- Closes the gearbox of a steering servo, holds the upper ends of its axes, and mounts the servo.
- Lengths run from the middle of the case, heights from its base, in mm.
- Sits on a 40.7 × 20.7 seam at 22.7, with two dowels, 1.5 diameter and 1.2 high, at 3.2, ±8.5. Behind the seam, 1.15 in from its edge, stands a lip 0.8 high, broken at the case screws and dowels.
- Bearing 6 × 10 × 3 at 10, underside 34.6, loaded sideways with 190 N.
- Two 3 mm bushes at −1.25 and −10.25, flange seats at 34.95.
- A lug on the output gear (radii 5.4 to 7.4, 18° wide, top at 34.1) points away from the bushes at centre, and must stop 97° either side of it, at 0.883 N·m.
- Gears turn inside: at 10, radius 8.8 up to 31.4; at −1.25, 7.7 up to 25.3 and 7.3 up to 34.4; at −10.25, 7.7 up to 27.3, 4.8 up to 31.4 and 2.5 up to 34.4.
- A label, 11.4 × 17, is glued on top at −8.5.
- Four 3 mm mounting screws on 49 × 10; bearing face at 27.
- Thread-forming 2 mm case screws at ±18.2, ±8.2 end at 29.7.
- The steering arm sweeps above 39, and above 38.2 from 12 mm off the shaft's axis outward.
- Grit outdoors; 30,000 a year.

The bearing and bush seats must line up with those in the deck below. One dowel socket is round with 0.02 mm of play. The other is a slot, so an error in the dowels' spacing can't jam the fit.

The part is moulded in PBT-GF30, which keeps its size in damp air, with walls of 1 to 1.4 mm, but 0.8 to 0.9 round the dowels and bushes and 0.7 at the rim of the collar's hole. It parts at the underside of the ears.

A collar rises over the bearing and leaves a 6.5 mm hole, which covers the bearing's gap against grit. It ends at 38.5, under the arm's hub.

Two shoulders inside meet the stop lug on radial faces, flat on flat. The force is 0.883 / 0.0064 = 138 N on 2 × 2.3 mm, or 30 MPa.

The ears are 2.5 mm thick with a gusset. Their 4.4 mm holes open to the end through 2.6 mm slots, too narrow for a 3 mm screw to slip out. The case screws get about 6 mm of full thread in their posts.

CAD program (FreeCAD, mm):

```python
"""Top case."""

import math
import FreeCAD as App
import Part
from FreeCAD import Vector

CASE_L, CASE_W, CASE_R = 41, 21, 1
DRAFT = 0.5
ROOT_R = 0.4
COVER_TOP = 3.2  # lower seam
DECK_TOP = 22.7
ROOF, CEILING, ROOF_STEP, ROOF_R = 35.3, 34, 0.6, 0.5
SEAM_INSET = (DECK_TOP - COVER_TOP) * math.tan(math.radians(DRAFT))
SEAM_L, SEAM_W = CASE_L - 2 * SEAM_INSET, CASE_W - 2 * SEAM_INSET
TOP_WALL = 1  # at the seam
DOWEL_X, DOWEL_Y, DOWEL_D, DOWEL_H = 3.2, 8.5, 1.5, 1.2  # moulded on the deck, beside the last mesh
DOWEL_PLAY, DOWEL_SLOT, DOWEL_BOSS_D = 0.02, 0.15, 3.3  # one socket is round, the other a slot
SCREW_X = 18.2
SCREW_Y = 8.2
POST_R = 2
SCREW_CLEAR = 2.3
SCREW_PILOT = 1.7
PILOT_END = 33
EAR_SPAN, EAR_W, EAR_Z, EAR_T, EAR_R, EAR_EDGE_R = 55, 19.4, 27, 2.5, 1.2, 0.3
EAR_PITCH_X, EAR_PITCH_Y, EAR_HOLE, EAR_SLOT = 49, 10, 4.4, 2.6
GUSSET_W, GUSSET_H, GUSSET_TIP = 1.2, 1.9, 0.2
OUTPUT_X = 10
PAD_END, PAD_W, PAD_TOP, PAD_WALL, PAD_DRAFT = -14.7, 18, 37.3, 1, 2
PAD_CEILING = 36.2
LAND_END, LAND_TOP, LOBE_D = -2.4, 37.6, 4.6  # the label's land stands over the pad, and ends in a round lobe
BOSS_D, COLLAR_D, COLLAR_TOP = 19.4, 13, 38.5
COLLAR_HOLE, COLLAR_RELIEF_D, COLLAR_RELIEF = 6.5, 7.8, 0.2  # the collar covers the bearing's gap against grit
MARK_X, MARK_D, MARK_DEPTH = -16.7, 1.2, 0.15  # the moulder's dimple in the roof
STAGE_1 = (0.3, 10, 50, 0.03)  # module, pinion's teeth, wheel's teeth, backlash: the first three space the axes
STAGE_4 = (0.5, 11, 34, 0.02)
CENTRE_X = OUTPUT_X - STAGE_4[0] * (STAGE_4[1] + STAGE_4[2]) / 2
MOTOR_X = CENTRE_X - STAGE_1[0] * (STAGE_1[1] + STAGE_1[2]) / 2  # the outer pin stands over the motor
BUSH_D = 3
BUSH_L = 1.5
BUSH_BOSS_D = 4.8
UPPER_BUSH_SEAT = 34.95
UPPER_BEARING = (6, 10, 3)
UPPER_BEARING_Z = 34.6
BEARING_BOSS_D = 12.4
BEARING_GRIP = 0.02
TRAVEL, OVERTRAVEL = 90, 7  # each way: the controller's range, and what is left from there to the stop
STOP_ANGLE = 18
STOP_RIB_RADIUS, STOP_RIB_BACK, STOP_RIB_Z = 5.2, 4.4, 31.8  # the shoulders that the output gear's lug meets
UP = Vector(0, 0, 1)
CORNERS = [(sx * SCREW_X, sy * SCREW_Y) for sx in (1, -1) for sy in (1, -1)]


def lean(height, angle=DRAFT):
    """How far a drafted wall leans over its height."""
    return height * math.tan(math.radians(angle))


def polar(radius, degrees):
    return Vector(radius * math.cos(math.radians(degrees)), radius * math.sin(math.radians(degrees)), 0)


def polygon(points):
    """The face inside a closed run of corners."""
    return Part.Face(Part.makePolygon(points + points[:1]))


def disc(diameter, z, height, x=0, y=0):
    return Part.makeCylinder(diameter / 2, height, Vector(x, y, z))


def oblong(length, width, z, x=0, y=0, radius=0):
    """The wire of a rectangle, with round corners if there is a radius."""
    a, b = length / 2 - radius, width / 2 - radius
    if not radius:
        corners = [Vector(x + sx * a, y + sy * b, z) for sx, sy in ((1, 1), (-1, 1), (-1, -1), (1, -1))]
        return Part.makePolygon(corners + corners[:1])
    arcs = [Part.makeCircle(radius, Vector(x + sx * a, y + sy * b, z), UP, start, start + 90)
            for sx, sy, start in ((1, 1, 0), (-1, 1, 90), (-1, -1, 180), (1, -1, 270))]
    edges = []
    for arc, following in zip(arcs, arcs[1:] + arcs[:1]):
        edges += [arc, Part.makeLine(arc.valueAt(arc.LastParameter), following.valueAt(following.FirstParameter))]
    return Part.Wire(edges)


def slot(radius, spacing, z, x, y):
    """The wire of a slot along y, from the spacing of its end centres."""
    high, low = y + spacing / 2, y - spacing / 2
    return Part.Wire([
        Part.makeCircle(radius, Vector(x, high, z), UP, 0, 180),
        Part.makeLine(Vector(x - radius, high, z), Vector(x - radius, low, z)),
        Part.makeCircle(radius, Vector(x, low, z), UP, 180, 360),
        Part.makeLine(Vector(x + radius, low, z), Vector(x + radius, high, z)),
    ])


def drafted_oblong(length, width, z, height, angle=DRAFT, x=0, y=0, radius=0):
    """A block whose walls lean in as it leaves its outline at z; a negative height runs down."""
    inset = lean(abs(height), angle)
    end_radius = radius - inset if radius else 0
    return Part.makeLoft([
        oblong(length, width, z, x, y, radius),
        oblong(length - 2 * inset, width - 2 * inset, z + height, x, y, end_radius),
    ], True, True)


def drafted_disc(diameter, z, height, angle=DRAFT, x=0, y=0):
    """A round piece whose wall leans in. Its seam is on the -x side, inside the block that it may end."""
    cone = Part.makeCone(diameter / 2, diameter / 2 - lean(height, angle), height, Vector(x, y, z))
    cone.rotate(Vector(x, y, z), UP, 180)
    return cone


def round_top(shape, z, radius):
    """Fillet the edges of the top face, at height z."""
    return shape.makeFillet(radius, [e for e in shape.Edges if e.CenterOfMass.z > z - 1e-4])


def label_pad(inset, z, height):
    """The label pad, running into the round boss."""
    block = drafted_oblong(OUTPUT_X - PAD_END - inset, PAD_W - 2 * inset, z, height, PAD_DRAFT,
                           x=(PAD_END + inset + OUTPUT_X) / 2, radius=0.8)
    boss = drafted_disc(BOSS_D - 2 * inset, z, height, PAD_DRAFT, OUTPUT_X)
    return block.fuse(boss).removeSplitter()


def label_land():
    """The label's land, with the lobe at its end."""
    height = LAND_TOP - ROOF
    block = drafted_oblong(LAND_END - PAD_END, PAD_W, ROOF, height, PAD_DRAFT, x=(PAD_END + LAND_END) / 2, radius=0.8)
    lobe = drafted_disc(LOBE_D, ROOF, height, PAD_DRAFT, LAND_END)
    return block.fuse(lobe).removeSplitter()


def stop_shoulder(side, reach, z, height):
    """A shoulder for the stop lug, out to y = reach. Its face is radial, so that the lug meets it flat."""
    angle = TRAVEL + OVERTRAVEL + STOP_ANGLE / 2
    inner, outer = polar(STOP_RIB_RADIUS, angle), polar(reach / math.sin(math.radians(angle)), angle)
    corners = [(inner.x, inner.y), (outer.x, reach), (-STOP_RIB_BACK, reach), (-STOP_RIB_BACK, inner.y)]
    return polygon([Vector(OUTPUT_X + x, side * y, z) for x, y in corners]).extrude(Vector(0, 0, height))


def gear_room():
    """The inside of the top case, round the screw posts and the bosses of the dowels."""
    height = CEILING - DECK_TOP
    room = drafted_oblong(SEAM_L - 2 * TOP_WALL, SEAM_W - 2 * TOP_WALL, DECK_TOP, height)
    posts = [drafted_oblong(4 * POST_R, 4 * POST_R, DECK_TOP, height, -DRAFT,
                            sx * (SCREW_X + POST_R), sy * (SCREW_Y + POST_R), POST_R)
             for sx in (1, -1) for sy in (1, -1)]
    room = round_top(room.cut(posts).removeSplitter(), CEILING, ROOT_R)
    room = room.fuse(label_pad(PAD_WALL, CEILING, PAD_CEILING - CEILING)).removeSplitter()
    for side in (1, -1):
        y = side * (DOWEL_Y + DOWEL_BOSS_D / 2)
        boss = Part.makeLoft([
            slot(DOWEL_BOSS_D / 2, DOWEL_BOSS_D, DECK_TOP, DOWEL_X, y),
            slot(DOWEL_BOSS_D / 2 + lean(PAD_TOP - DECK_TOP), DOWEL_BOSS_D, PAD_TOP, DOWEL_X, y),
        ], True, True)
        room = room.cut(boss)
    return room.removeSplitter()


bearing_top = UPPER_BEARING_Z + UPPER_BEARING[2]

# Skirt and walls, parted at the underside of the ears
walls = round_top(drafted_oblong(CASE_L, CASE_W, EAR_Z, ROOF - EAR_Z, radius=CASE_R), ROOF, ROOF_R)
skirt_angle = math.degrees(math.atan2(SEAM_INSET, EAR_Z - DECK_TOP))
skirt = drafted_oblong(CASE_L, CASE_W, EAR_Z, DECK_TOP - EAR_Z, skirt_angle, radius=CASE_R)
case = walls.fuse(skirt).removeSplitter()
for side in (1, -1):
    corner = Vector(-CASE_L / 2, side * CASE_W / 2 - ROOF_STEP, ROOF - ROOF_STEP)
    case = case.cut(Part.makeBox(CASE_L, 2 * ROOF_STEP, 2 * ROOF_STEP, corner))

# Ears with open holes and gussets
ears = Part.Face(oblong(EAR_SPAN, EAR_W, EAR_Z, radius=EAR_R)).extrude(Vector(0, 0, EAR_T))
ears = round_top(ears, EAR_Z + EAR_T, EAR_EDGE_R)
for sx in (1, -1):
    for sy in (1, -1):
        y = sy * EAR_PITCH_Y / 2
        hole = disc(EAR_HOLE, EAR_Z, EAR_T, sx * EAR_PITCH_X / 2, y)
        opening = Part.makeBox(EAR_SPAN - EAR_PITCH_X, EAR_SLOT, EAR_T,
                               Vector(sx * EAR_SPAN / 2 - (EAR_SPAN - EAR_PITCH_X) / 2, y - EAR_SLOT / 2, EAR_Z))
        ears = ears.cut(hole.fuse(opening))
case = case.fuse(ears).removeSplitter()
ear_top, root, tip = EAR_Z + EAR_T, CASE_L / 2 - 0.2, EAR_SPAN / 2 - EAR_EDGE_R
gusset = polygon([Vector(x, -GUSSET_W / 2, z) for x, z in
                  ((root, ear_top), (tip, ear_top), (tip, ear_top + GUSSET_TIP), (root, ear_top + GUSSET_H))])
gusset = gusset.extrude(Vector(0, GUSSET_W, 0))
case = case.fuse([gusset, gusset.mirror(Vector(0, 0, 0), Vector(1, 0, 0))]).removeSplitter()

# Pad, the label's land, boss and collar
case = case.fuse(round_top(label_pad(0, ROOF, PAD_TOP - ROOF), PAD_TOP, 0.2)).removeSplitter()
case = case.fuse(label_land()).removeSplitter()
collar = drafted_disc(COLLAR_D, PAD_TOP, COLLAR_TOP - PAD_TOP, PAD_DRAFT, OUTPUT_X)
case = case.fuse(round_top(collar, COLLAR_TOP, 0.3)).removeSplitter()
case = case.cut(disc(MARK_D, ROOF - MARK_DEPTH, MARK_DEPTH, MARK_X))
case = case.cut(gear_room()).removeSplitter()

# Shoulders for the stop lug
for side in (1, -1):
    case = case.fuse(stop_shoulder(side, SEAM_W / 2 - TOP_WALL / 2, STOP_RIB_Z, CEILING + 0.5 - STOP_RIB_Z)).removeSplitter()
    case = case.fuse(stop_shoulder(side, PAD_W / 2 - PAD_WALL / 4, CEILING + 0.5, PAD_CEILING - CEILING)).removeSplitter()

# Sockets of the two dowels, cored up to the roof
for side, play in ((1, 0), (-1, DOWEL_SLOT)):
    width = DOWEL_D + DOWEL_PLAY
    if play:
        socket = Part.Face(slot(width / 2, play, DECK_TOP, DOWEL_X, side * DOWEL_Y)).extrude(Vector(0, 0, DOWEL_H + 0.3))
    else:
        socket = disc(width, DECK_TOP, DOWEL_H + 0.3, DOWEL_X, side * DOWEL_Y)
    case = case.cut(socket)
    case = case.cut(drafted_disc(DOWEL_D - 0.1, DECK_TOP, CEILING - DECK_TOP, x=DOWEL_X, y=side * DOWEL_Y))

# Seats of the bearing and of two bushes
case = case.fuse(disc(BEARING_BOSS_D, UPPER_BEARING_Z, PAD_CEILING - UPPER_BEARING_Z, OUTPUT_X)).removeSplitter()
seat, relief = UPPER_BEARING[1] / 2 - BEARING_GRIP / 2, bearing_top + COLLAR_RELIEF
pocket = [(0, UPPER_BEARING_Z), (seat + 0.3, UPPER_BEARING_Z), (seat, UPPER_BEARING_Z + 0.3), (seat, bearing_top),
          (COLLAR_RELIEF_D / 2, bearing_top), (COLLAR_RELIEF_D / 2, relief), (COLLAR_HOLE / 2, relief), (COLLAR_HOLE / 2, COLLAR_TOP), (0, COLLAR_TOP)]
section = polygon([Vector(OUTPUT_X + r, 0, z) for r, z in pocket])
case = case.cut(section.revolve(Vector(OUTPUT_X, 0, 0), UP, 360))
for x in (CENTRE_X, MOTOR_X):
    case = case.fuse(disc(BUSH_BOSS_D, UPPER_BUSH_SEAT, PAD_CEILING - UPPER_BUSH_SEAT, x)).removeSplitter()
    case = case.cut(disc(BUSH_D, UPPER_BUSH_SEAT, BUSH_L, x))

# Pilot holes of the case screws
taper = lean(PILOT_END - DECK_TOP) / 2
for x, y in CORNERS:
    foot = Vector(x, y, DECK_TOP)
    case = case.cut(Part.makeCone(SCREW_PILOT / 2 + taper, SCREW_PILOT / 2 - taper, PILOT_END - DECK_TOP, foot))
    case = case.cut(Part.makeCone(SCREW_CLEAR / 2, SCREW_PILOT / 2, 0.5, foot))

result = case.removeSplitter()
Part.show(result)
```
